- Front half of a two-piece pivot pin, which joins a link to a jaw through the frame of a toy claw.
- Datum: front side of the rear half's head; heights run forward.
- Layers: link, frame and jaw, 3 mm each, with openings 12.5 mm wide. They need 9.6 mm between the two heads, and the pin must turn freely.
- Rear half: a flat 3 mm piece, standing at right angles to this one. Its head is 17.5 mm long and 4.5 mm thick, behind the datum. It is solid up to 3.2 mm; above that is a slit 2.92 mm wide and 6.9 mm deep, narrowed to 2.7 mm at small nibs.
- The halves must hold together by hand pressure alone. A hard squeeze puts 75 N across the pin and prises the halves apart with up to 45 N (an estimate).
- Another pin's head turns on the same face, 24 mm away, and sweeps a radius of 8.9 mm.
- Yearly need: 20,000.

The rear half has a slit, so this one gets a slit too, and the two cross. Both slit floors meet at 3.2 mm, which puts this head 6.4 mm further forward and fixes the 9.6 mm for the layers.

I cut it by laser from 3 mm plywood, face grain along the stem. The stem is 11.7 mm wide; its diagonal, √(11.7² + 3²) = 12.1 mm, is the journal, with 0.4 mm of play. The crowned head is 17.5 mm long, so it laps 2.5 mm past the hole at each end and stays clear of the neighbouring pin.

The slit is 6.9 mm deep and 0.08 mm tight, with two pairs of nibs that bite 0.3 mm. Its legs run 3.7 mm past the datum and clasp the rear half's head as well as its stem. With both slits gripping, I estimate a hold of about 60 N, to be tested. Bevels at the slit's mouth and rounded leg ends help a child start it.

CAD program (build123d, mm):

```python
"""Drive pin half. The front half of a drive pin. The pair holds about 60 N; a full pull prises it with 45 at most.

Origin on the floor of the slit, 3.2 mm forward of the front side of the rear half's head; +y runs forward, to the crowned head.
"""

import math
from build123d import *

T = 3  # basswood plywood, for every wooden piece; set it to each batch's gauged thickness, and all fits follow
HOLE = 12.5  # all pin holes, and the width of the curved slots
PRESS = 0.08  # slots and slits are this much under what they grip
NIB_PRESS = 0.3  # and this much at their nibs, more than the scatter of laser and sheet together
NIB_R, NIB_PITCH = 8, 3
LEAD_IN = 0.5
HEAD_L, HEAD_H, HEAD_EDGE = 17.5, 4.5, 1.8
PIN_PLAY = 0.4  # of the stem's diagonal in its hole
STEM_W = round(math.sqrt((HOLE - PIN_PLAY) ** 2 - T**2), 1)
PIVOT_END_PLAY = 0.4  # of the claw's shorter pins, over two layers, so that their heads don't clamp a thick, damp sheet
DRIVE_END_PLAY = 0.6
SHORT_GRIP = 2 * T + PIVOT_END_PLAY  # between the heads over two layers
LONG_GRIP = 3 * T + DRIVE_END_PLAY  # over three layers
WEB = SHORT_GRIP / 2  # from a rear head to the floors of the slits
LONG_SLIT = LONG_GRIP - WEB + LEAD_IN  # every front half has this slit too, and so clasps the rear head
FIRST_NIB = 2  # from the slit's mouth; the nibs spring each leg out by 0.1, which keeps the grip as the wood dries
LEG_R = 1  # on the outer corners of the legs


def corners(sketch, *points):
    """The sketch's vertices at these points."""
    return [sketch.vertices().sort_by_distance((*point, 0))[0] for point in points]


def gripping_slot(length, nibs):
    """A slot along x that grips a sheet on edge, with a pair of crush nibs at each x of nibs."""
    nib_y = (T - NIB_PRESS) / 2 + NIB_R
    with BuildSketch() as slot:
        Rectangle(length, T - PRESS)
        for x in nibs:
            with Locations((x, nib_y), (x, -nib_y)):
                Circle(NIB_R, mode=Mode.SUBTRACT)
    return slot.sketch


web = LONG_GRIP - WEB
slit_l = LONG_SLIT

end = HEAD_L / 2
nibs = [FIRST_NIB - slit_l / 2 + k * NIB_PITCH for k in range(int(slit_l / NIB_PITCH))]
slit = gripping_slot(slit_l, nibs)
with BuildPart() as half:
    with BuildSketch() as outline:
        with BuildLine():
            Polyline((-end, web + HEAD_EDGE), (-end, web), (end, web), (end, web + HEAD_EDGE))
            ThreePointArc((end, web + HEAD_EDGE), (0, web + HEAD_H), (-end, web + HEAD_EDGE))
        make_face()
        with Locations((0, web)):
            Rectangle(STEM_W, web + slit_l, align=(Align.CENTER, Align.MAX))
        fillet(outline.vertices().group_by(Axis.Y)[0], LEG_R)
        with Locations((0, -slit_l / 2)):
            add(slit, rotation=90, mode=Mode.SUBTRACT)
        chamfer(corners(outline, (-T / 2, -slit_l), (T / 2, -slit_l)), LEAD_IN)
    extrude(amount=T / 2, both=True)

result = half.part
```
